The belt guard of a compressor needs a hold at its top, between its sheet back panel and a bracket on the pump.

Heights are taken from the crankshaft's axis:

- The bracket has an upright face with two 10 mm holes for M8 bolts, 30 mm to each side of centre, at 279 mm.
- The panel's rear face is parallel to it and 22 mm further forward. The panel's top edge is at 259 mm in the middle, and this part is fixed to the panel below that.
- The guard's rim reaches 261 mm. The bolts are tightened from the front, over the rim.
- The panel's other bolts fix its place, so this joint must take up some 8 mm of sideways error.
- An accidental 200 N push may act along the crankshaft, as low as 56 mm below the bolts.
- The pump shakes at 12 Hz; 1,000 parts a year.

Two parallel faces 22 mm apart ask for a Z: one strip of S235 steel, laser cut and bent twice. The upper leg lies on the bracket and the lower leg on the panel's rear face, where it is welded.

The part is 100 mm wide and 3 mm thick. The 200 N push bends it with 200 × 56 = 11 N m. At the slots only 48 mm of width is left, so stress there is 11,200 / (48 × 3² / 6) = 156 MPa, below the 235 MPa yield.

The slots are 26 × 9 mm and lie level. An M8 bolt can sit 9 mm to either side of centre, which takes up the sideways error, and large washers bridge the slots. The step between the legs lies at 253 mm, under the panel's top edge, which leaves the upper leg flat behind the washers and bolt heads.

CAD program (FreeCAD, mm):

```python
"""Guard stay."""

import FreeCAD as App
import Part
from FreeCAD import Vector

GUARD_T = 1.5
GUARD_BACK_Y = -181.5
BRACKET_T = 3
BRACKET_Y = -158
STAY_W = 100
STAY_HOLES = (-30, 30)
STAY_Z = 279

STAY_BACK_Y = GUARD_BACK_Y + GUARD_T
STEP_TOP = STAY_Z - 26 + BRACKET_T / 2
STEP_BOTTOM = STEP_TOP - BRACKET_T


def near(shape, y, z):
    point = Vector(0, y, z)
    return min(shape.Edges, key=lambda e: e.CenterOfMass.distanceToPoint(point))


def slot(x, z, length, width):
    r = width / 2
    h = length / 2 - r
    y = BRACKET_Y
    a = Vector(x - h, y, z - r)
    b = Vector(x + h, y, z - r)
    c = Vector(x + h, y, z + r)
    d = Vector(x - h, y, z + r)
    wire = Part.Wire([
        Part.LineSegment(a, b).toShape(),
        Part.Arc(b, Vector(x + h + r, y, z), c).toShape(),
        Part.LineSegment(c, d).toShape(),
        Part.Arc(d, Vector(x - h - r, y, z), a).toShape(),
    ])
    return Part.Face(wire).extrude(Vector(0, -BRACKET_T, 0))


# Sheet, centred on x, with its two bends
profile = [
    (BRACKET_Y, STAY_Z + 18),
    (BRACKET_Y, STEP_BOTTOM),
    (STAY_BACK_Y + BRACKET_T, STEP_BOTTOM),
    (STAY_BACK_Y + BRACKET_T, STAY_Z - 56),
    (STAY_BACK_Y, STAY_Z - 56),
    (STAY_BACK_Y, STEP_TOP),
    (BRACKET_Y - BRACKET_T, STEP_TOP),
    (BRACKET_Y - BRACKET_T, STAY_Z + 18),
]
points = [Vector(-STAY_W / 2, y, z) for y, z in profile]
stay = Part.Face(Part.makePolygon(points + points[:1])).extrude(Vector(STAY_W, 0, 0))
# inside of the bends
stay = stay.makeFillet(BRACKET_T, [
    near(stay, BRACKET_Y - BRACKET_T, STEP_TOP),
    near(stay, STAY_BACK_Y + BRACKET_T, STEP_BOTTOM),
])
# outside of the bends
stay = stay.makeFillet(2 * BRACKET_T, [
    near(stay, BRACKET_Y, STEP_BOTTOM),
    near(stay, STAY_BACK_Y, STEP_TOP),
])

slots = [slot(x, STAY_Z, 26, 9) for x in STAY_HOLES]

result = stay.cut(slots)
Part.show(result)
```
